- Two such pins lead a floating block of test probes into a connector.
- Each is glued into a 4 mm hole in a laminate block 11.8 mm thick, and must not pull out.
- In front, it enters a 4.3 mm hole, 16 mm deep, in the connector's plastic shroud. At first touch the hole may lie 0.8 mm aside.
- At work, with their springs pressed in, the probe tips stand 9 mm out of the block; free, they stand out further. They must be lined up before they enter the shroud, whose mouth clears the tips by at least 1.5 mm and whose contacts lie 8 mm deep.
- Side load up to 10 N at the tip; thousands of strokes a month, without lubrication.
- 20 a year.

Catching a hole that lies 0.8 mm aside needs a slim tip. At 2 mm diameter, the tip still enters a 4.3 mm hole when it is (4.3 − 2) / 2 = 1.15 mm off.

The pin stands 14 mm out of the block. The first 5 mm taper up to the full 3.96 mm, so the full diameter reaches the hole's mouth when the block is still 9 mm from the shroud. That is too late. Such probes spring in by some 6 mm at most, and by two thirds of that, 4 mm, at work, so their free tips stand 9 + 4 = 13 mm out and are 4 mm inside the shroud by then. They strike neither its mouth, which clears them by 1.5 mm, more than the 0.8 mm that they may lie aside, nor the contacts, 8 mm deep; but as drawn, the pin doesn't line them up before they enter. The taper is about 11° a side, gentle enough to push the block over without scraping the plastic.

The pin must stand 16 mm out and taper over 2.5 mm, at about 21° a side, which still pushes the block over. Its full diameter then starts 13.5 mm out, ahead of the free tips. At work the block stops 9 − 8 = 1 mm from the shroud, so the pin goes 15 mm into the 16 mm hole.

The shank goes 10 mm into the block, with 0.04 mm on the diameter for glue. A groove 2 mm wide and 3.5 mm in diameter fills with epoxy and keys the pin against pulling out. A small chamfer helps it in.

At the root, 10 N × 14 mm bend it with 23 MPa, and 10 N × 16 mm with 26 MPa, little for stainless 303. That steel also turns well and needs no coating to wear off. The pin is turned from bar and parted off; a second set-up faces the shank.

The part in CadQuery (millimetres):

```python
"""Guide pin."""

import cadquery as cq

GLUE_PLAY = 0.04  # the pins, like the test probes' sockets in the same block, are set in epoxy: at their size a press fit is within the drill's scatter, or cracks the block
PIN_D = 4
PIN_OUT = 14
PIN_IN = 10
PIN_TIP = 2
PIN_TAPER = 5
PIN_LEAD = 0.5
PIN_GROOVE, PIN_GROOVE_W, PIN_GROOVE_Z = 3.5, 2, -6  # keys the pin into its glue
PIN_PROFILE = [(PIN_TIP / 2, PIN_OUT), ((PIN_D - GLUE_PLAY) / 2, PIN_OUT - PIN_TAPER), ((PIN_D - GLUE_PLAY) / 2, PIN_LEAD - PIN_IN), (PIN_D / 2 - PIN_LEAD, -PIN_IN)]


def make_guide_pin():
    pin = (
        cq.Workplane("XZ")
        .polyline([(0, PIN_OUT), *PIN_PROFILE, (0, -PIN_IN)])
        .close()
        .revolve(360, (0, 0), (0, 1))
    )
    groove = (
        cq.Workplane("XY")
        .workplane(offset=PIN_GROOVE_Z)
        .circle(PIN_D)
        .circle(PIN_GROOVE / 2)
        .extrude(PIN_GROOVE_W)
    )
    return pin.cut(groove)


result = make_guide_pin()
```
